Wheels and brushes of a floor scrubber turn on identical spindles, each in two ball bearings. Something has to hold the bearings' outer rings apart.

1. Bearings: 6204, 20 × 47 × 14 mm, sealed, in one straight 47 H7 bore of an aluminium housing.
2. The inner rings sit against both sides of a shoulder on the spindle, 26 mm across and 14 mm long. The outer rings must keep the same distance.
3. The inner rings are 28.6 mm across and turn; nothing fixed may touch them.
4. Thrust can pass from one outer ring to the other; allow 1,000 N, as when a wheel scrubs sideways.
5. It must slide into the bore by hand with the spindle.
6. Four per machine, 1,200 a year. The space is sealed and greased.

The length matters most. It is 14 mm, the same as the spindle's shoulder: a longer ring would hold the outer rings too far apart, and a shorter one would let them be pressed too close together. Beyond the bearings' own slight play, either would load the balls sideways all the time.

The outside is 46.8 mm, so the ring slides into the 47 mm bore with 0.2 mm to spare. The bore is 41 mm. That leaves a wall of 2.9 mm to bear on the outer rings' faces, and keeps 6 mm clear of the turning inner rings all round.

Strength is no issue: 1,000 N on 400 mm² is 2.5 MPa. Aluminium is therefore enough, and it matches the housing.

I turn it from tube, which wastes little metal, and face both ends to length. A plain ring with no step or groove also can't be fitted the wrong way round.

CAD program (CadQuery, mm):

```python
"""Bearing spacer."""

import cadquery as cq

BEARING_D = 47
BEARING_W = 14

BEARING_Z = (0, 28)

result = (
    cq.Workplane("XY", origin=(0, 0, BEARING_W))
    .circle((BEARING_D - 0.2) / 2)
    .circle(41 / 2)
    .extrude(BEARING_Z[1] - BEARING_W)
)
```
